This shaft lies across the underside of a press and carries the hoop that the press hangs from. Datum: its middle.

Two legs, 18 mm thick and centred at ±53 mm, have 12 mm holes for its ends. They are pushed on from both sides, then screwed to the press, and nothing else should be needed to keep the shaft in place. It must not stand out beyond the legs. The hoop's eyes have 14.5 mm holes and sit at ±37.5 mm; they swing freely. The hanging press pulls with 240 N, shared by both eyes.

A screw in the press's floor lies straight above the middle and is undone from below with a 6 mm hexagon key, without taking the shaft out. Mud and rain. 400 a year.

Shoulders do the holding here. The shaft is 14 mm in the middle and steps down to 11.8 mm for its last 17.7 mm at each end. The legs close on the steps with 0.2 mm of play a side and trap it, so it needs no clips. It is 123 mm long, though the legs measure 124 mm over their outer faces. A shaft of 124 mm would be flush only while it lies centred; slid over by its play, it would stand out 0.2 mm at one end, which it must not. This one then still ends 0.3 mm inside.

C45 bar of 14 mm is turned only at the ends. Each eye pulls with 120 N, 15.5 mm from the leg's centre. That bends the shaft by 1.9 N·m, little for this size, so a cross hole in the middle is affordable. It is 7.5 mm, because a 6 mm hexagon measures 6.9 mm over its corners.

Zinc with a yellow passivation protects it from mud.

The model, in FreeCAD:

```python
"""Bail axle."""

import FreeCAD as App
import Part
from FreeCAD import Vector

EDGE = 0.5
LEG_T = 18
LEG_Y = 53
AXLE_END_D = 11.8
AXLE_D = 14
AXLE_PLAY = 0.2
AXLE_INSET = 0.5  # at each end; more than the play, so that the axle never stands out beyond a leg
KEY_HOLE = 7.5  # through the axle, for the floor screw's key
AXLE_L, AXLE_END_L = 2 * LEG_Y + LEG_T - 2 * AXLE_INSET, LEG_T + AXLE_PLAY - AXLE_INSET


def turned(*profile):
    """A turned piece, from the (radius, height) points of its half section."""
    points = [Vector(r, 0, z) for r, z in profile]
    section = Part.Face(Part.makePolygon(points + points[:1]))
    return section.revolve(Vector(0, 0, 0), Vector(0, 0, 1), 360)


end, shoulder, r = AXLE_L / 2, AXLE_L / 2 - AXLE_END_L, AXLE_END_D / 2
upper = [(0, end), (r - EDGE, end), (r, end - EDGE), (r, shoulder), (AXLE_D / 2, shoulder)]
lower = [(x, -z) for x, z in reversed(upper)]
axle = turned(*upper, *lower)
key_hole = Part.makeCylinder(KEY_HOLE / 2, 2 * AXLE_D, Vector(0, -AXLE_D, 0), Vector(0, 1, 0))

result = axle.cut(key_hole)
Part.show(result)
```
